- Closes the underside of a wall-mounted IP65 box, and forms the bottom run of the sealing frame round its door opening.
- Measure x from the box's centreline, y back from the door's front face, z up from the underside.
- Back and sides are one 1.5 mm steel sheet: inner faces at x = ±148.5 and y = 198.5, inside corner radius 1.5 mm.
- Their frame has its face at y = 20, a wall running forward at x = ±120, and a 7.5 mm lip turned outward at y = 6. The bottom run continues this section, with the opening's edge at z = 30. The side frame's face fills the corners beyond x = ±123.
- Cables enter through three glands at x = -50, 0 and 50, y = 115, with 31 mm flanges. They sit in a separate plate inside the box, held by six studs with 13 mm flanges at x = -90, 0, 90 and y = 75, 155, over a foam seal.
- The works' press brake is set for 1.5 mm inside radius.
- Yearly need: 2,000.

This panel has to meet the side sheet closely enough to weld tight, and carry the door's seal across the bottom without a step. It is therefore the same 1.5 mm steel, laser-cut and bent three times at 1.5 mm radius. Powder coating follows welding.

It is 296.8 mm wide between walls 297 mm apart, and stops 0.1 mm short of the back, so the side and rear seams are 0.1 mm butts. At each front corner the side sheet's bend leaves an opening about 1.5 mm across, which the weld must fill. The rear corners are rounded 1.5 mm to fit the bends of the side sheet. At the front, stepped notches end the frame's lip at x = ±122.9 and its forward wall at ±119.9, where the side frame takes over. The bend between floor and face runs on to ±146.9. If the face stopped at ±122.9 like the lip, the last 24 mm of the bend at each end would give the press brake's die nothing to bear on and would not fold. The face therefore runs on into each corner, mitred at 45 degrees from x = ±122.9, z = 27 to x = ±146.9, z = 3. Only the last few millimetres, where the mitre runs out, are too short for the die, and they follow the rest of the bend round.

The side frame's face fills these corners square, so its designer is asked to cut it back along a line from x = ±123, z = 27.1 to x = ±147, z = 3.1, which leaves a butt of 0.14 mm. On the hinge side this seam passes under the lower hinge's leaf, so it is welded and dressed flush before the leaf goes on.

One 150 x 50 mm window serves all three glands. Their flanges span 131 x 31 mm, which leaves 9.5 mm all round. Between the window and the stud flanges 8.5 mm of flat floor remains for the foam to seal on.

CAD program (OpenSCAD, mm):

```openscad
// Floor, drawn as a roof and turned over. z = 0 is the box's mid-height, so the underside is at z = -150.

$fn = 96;

SIZE = 300;
DEPTH = 200;
SHEET = 1.5;
BEND = 1.5;
SEAM = 0.1;
HALF = SIZE / 2;
CORNER = SHEET + BEND;
FRONT = 20;
OPENING = 240;  // gutter round the opening
LIP = 7.5;
LIP_Y = 6;
GLAND_WINDOW = [150, 50];
GLAND_Y = 115;
eps = 0.01;

SIDE = HALF - SHEET / 2;
NECK = (OPENING + SHEET) / 2;
GUTTER = [
    [SIDE, FRONT + SHEET / 2],
    [NECK, FRONT + SHEET / 2],
    [NECK, LIP_Y + SHEET / 2],
    [OPENING / 2 + LIP, LIP_Y + SHEET / 2]
];

function unit(v) = v / norm(v);
function left(v) = [-v.y, v.x];

// One face of the sheet, at a distance d to the left of a centre line with square bends of radius r.
function face(points, d, r) =
    let (
        n = len(points),
        dirs = [for (i = [0 : n - 2]) unit(points[i + 1] - points[i])],
        steps = $fn / 4
    )
    [
        points[0] + d * left(dirs[0]),
        for (i = [1 : n - 2])
            let (
                u = dirs[i - 1],
                v = dirs[i],
                centre = points[i] + r * (v - u),
                radius = r - d * sign(left(u) * v)
            )
            for (k = [0 : steps])
                let (a = 90 * k / steps)
                centre + radius * (u * sin(a) - v * cos(a)),
        points[n - 1] + d * left(dirs[n - 2])
    ];

// Sheet bent along a centre line.
module folded(points, length, t = SHEET, r = BEND) {
    one = face(points, t / 2, r + t / 2);
    other = face(points, -t / 2, r + t / 2);
    rotate([90, 0, 90])
        linear_extrude(length, center = true)
            polygon(concat(one, [for (i = [len(other) - 1 : -1 : 0]) other[i]]));
}

// Cuts the four corners of a folded panel back from the front.
module notches(x0, x1, z0, z1, depth) {
    for (x = [-1, 1] * (x0 + x1) / 2, z = [-1, 1] * (z0 + z1) / 2)
        translate([x, depth / 2, z])
            cube([x1 - x0, depth, z1 - z0], center = true);
}

// Rounds the two rear corners of a panel.
module rear_corners(width, y, r) {
    for (side = [0, 1])
        mirror([side, 0, 0])
            translate([width / 2 - r, y - r, HALF - CORNER])
                linear_extrude(CORNER + eps)
                    difference() {
                        square(r + eps);
                        circle(r);
                    }
}

// Mitres the ends of the frame's face, which runs on into the corners so that its bend can be folded.
module mitres() {
    start = OPENING / 2 + BEND;  // within the notch that ends the forward wall
    for (side = [0, 1])
        mirror([side, 0, 0])
            translate([0, FRONT + SHEET + eps, 0])
                rotate([90, 0, 0])
                    linear_extrude(SHEET + 2 * eps)
                        polygon([[start, start + SEAM], [HALF, start + SEAM], [HALF, HALF + SEAM]]);
}

module make_roof() {
    width = SIZE - 2 * (SHEET + SEAM);
    rear = DEPTH - SHEET - SEAM;
    difference() {
        folded(concat([[rear, SIDE]], [for (p = GUTTER) [p.y, p.x]]), width);
        rear_corners(width, rear, BEND);
        notches(HALF - CORNER - SEAM, HALF, 0, HALF + eps, FRONT + CORNER);
        notches(OPENING / 2 + CORNER - SEAM, HALF, 0, HALF - CORNER, LIP_Y + CORNER);  // the lip only
        mitres();
        notches(OPENING / 2 - SEAM, HALF, 0, OPENING / 2 + CORNER, FRONT + CORNER);
    }
}

difference() {
    rotate([0, 180, 0])
        make_roof();
    translate([0, GLAND_Y, -HALF - eps])
        linear_extrude(SHEET + 2 * eps)
            offset(r = 5)
                square(GLAND_WINDOW - [10, 10], center = true);
}
```
